A pool robot steers by tipping a water diverter, and its servo needs a mount that holds its shaft on the diverter's axis. Measured from that axis, in the plane through two bosses on the motor lid: the bosses' tops lie 43.5 mm below, 28 mm to the left and 48 mm to the right, with 2.8 mm screw holes. Two of the lid's ribs end level with these tops, one under the axis and one 46 mm to the right; they run back from 14 mm before the plane. The servo's case reaches from this plane 36 mm toward the nose, from 10 mm left to 30 mm right, and 10 mm up and down. The front faces of its tabs stand 10 mm before the plane, with 4.3 mm holes 14 mm left and 34 mm right, 5 mm above and below the axis. Behind the plane a crank swings from 2.4 mm on, down to 18 mm below the axis; its pin, 14 mm from the axis, pushes the diverter's fork. The servo gives up to 0.3 N m, and is put in from above. Under pool water; 100,000 a year.

The loads are small: 0.3 N m over tab holes 48 mm apart is 6 N, and the fork pushes back on the crank's pin with 0.3 / 0.014 = 21 N, some 5 N for each of the servo's four screws. What counts is that the shaft stays on the axis, so the shape aims at stiffness and true faces.

An upright plate 2.5 mm thick has a notch, open at the top, into which the servo drops with 0.4 mm of play. Its tabs lie flat against the plate's rear face. Four bosses on the plate's front give the 3.5 mm screws 8 mm of depth, which the plate alone can't.

The foot is 2.5 mm thick and reaches both lid bosses. Two gussets tie it to the upright up to the notch, since the servo's weight and torque act 43.5 mm above it. The foot ends 6 mm behind the boss plane, well below the crank.

It is moulded in ASA, which keeps its size in water. The mould opens along the servo's axis, and one slide forms the foot's underside with its holes.

CAD program (FreeCAD, mm):

```python
"""Servo bracket. Stands on the motor lid's ribs, and holds the servo on the diverter's axis.
The nose points to -x, right is +y, up is +z. The diverter's axis is y = 0, z = 186; the plane through the lid's two bosses is x = -123."""

import FreeCAD as App
import Part
from FreeCAD import Vector
from math import radians, tan

DRAFT = 1
SEAT_DRAFT = 0.6
SEAM = 0.4
SMALL_PILOT, SMALL_CLEAR, SMALL_BOSS = 2.8, 4, 7.2  # for 3.5 thread-forming screws
UNIT_Z = (59, 127)
UNIT_LID_T = 3.5
UNIT_RIB_H = 12
DRUM_Z = 186
SERVO_Y = (-10, 30)
SERVO_HALF = 10
SERVO_TAB_X = (-133, -130.5)
SERVO_HOLES = ((-14, 34), (-5, 5))
BRACKET_SCREWS = ((-123, -28), (-123, 48))


def pad(points, along):
    """The closed outline through the points, extruded."""
    return Part.Face(Part.makePolygon([*points, points[0]])).extrude(along)


def drafted(v0, v1, a, b):
    """A block from y = v0 to v1 at x = a; the draft narrows it toward x = b."""
    inset = abs(b - a) * tan(radians(SEAT_DRAFT))
    plan = [(a, v0), (b, v0 + inset), (b, v1 - inset), (a, v1)]
    return pad([Vector(x, y, 120) for x, y in plan], Vector(0, 0, 80))


def peg(d, centre, a, b, draft):
    """A round post or hole along x, of diameter d at x = a; draft narrows it toward b."""
    h = abs(b - a)
    return Part.makeCone(d / 2, d / 2 - h * tan(radians(draft)), h, Vector(a, *centre), Vector(b - a, 0, 0))


def pilot(d, centre, mouth, bottom):
    """The cored hole for a thread-forming screw."""
    return peg(d, centre, mouth, bottom, SEAT_DRAFT)


def across(sketch, half=200):
    """A side view, extruded through the whole width."""
    return pad([Vector(x, -half, z) for x, z in sketch], Vector(0, 2 * half, 0))


UNIT_TOP = UNIT_Z[1] + UNIT_LID_T
BRACKET_Z = UNIT_TOP + UNIT_RIB_H


def servo_screws():
    return [(y, DRUM_Z + z) for y in SERVO_HOLES[0] for z in SERVO_HOLES[1]]


(y0, y1), face, t = SERVO_Y, SERVO_TAB_X[0], 2.5
left, right, top, seat, toe = y0 - 11, y1 + 11, DRUM_Z + SERVO_HALF, DRUM_Z - SERVO_HALF - SEAM, BRACKET_SCREWS[0][0] + 6

# Upright, with its outer top corners rounded
upright = [(left, BRACKET_Z), (right, BRACKET_Z), (right, top), (y1 + SEAM, top), (y1 + SEAM, seat), (y0 - SEAM, seat), (y0 - SEAM, top),
           (left, top)]
plate = pad([Vector(face - t, y, z) for y, z in upright], Vector(t, 0, 0))
plate = plate.makeFillet(3, [e for e in plate.Edges
                             if abs(e.CenterOfMass.z - top) < 1e-4
                             and min(abs(e.CenterOfMass.y - left), abs(e.CenterOfMass.y - right)) < 1e-4])

# Window below the servo
window = Part.makeBox(t, y1 - y0, seat - 8 - (BRACKET_Z + 9), Vector(face - t, y0, BRACKET_Z + 9))
window = window.makeFillet(4, [e for e in window.Edges if abs(e.Length - t) < 1e-4])
plate = plate.cut(window)

foot = across([(face - t, BRACKET_Z), (toe, BRACKET_Z), (toe, BRACKET_Z + t - 0.06), (face - t, BRACKET_Z + t + 0.12)])
foot = foot.common(drafted(BRACKET_SCREWS[0][1] - 5, BRACKET_SCREWS[1][1] + 5, face - t, toe))

gusset = across([(face - 1, BRACKET_Z + 1), (toe - 1, BRACKET_Z + 1), (face - 1, seat)])
gussets = [gusset.common(drafted(y - 1.1, y + 1.1, face - 1, toe)) for y in (left + 1.5, right - 1.5)]

bosses = [peg(SMALL_BOSS - 0.2, p, face - t, face - 8, DRAFT) for p in servo_screws()]
bracket = plate.multiFuse([foot, *gussets, *bosses]).removeSplitter()

holes = [pilot(SMALL_PILOT, p, face, face - 8) for p in servo_screws()]
holes += [Part.makeCylinder(SMALL_CLEAR / 2, 3, Vector(x, y, BRACKET_Z)) for x, y in BRACKET_SCREWS]
bracket = bracket.cut(holes).removeSplitter()

result = bracket
Part.show(result)
```
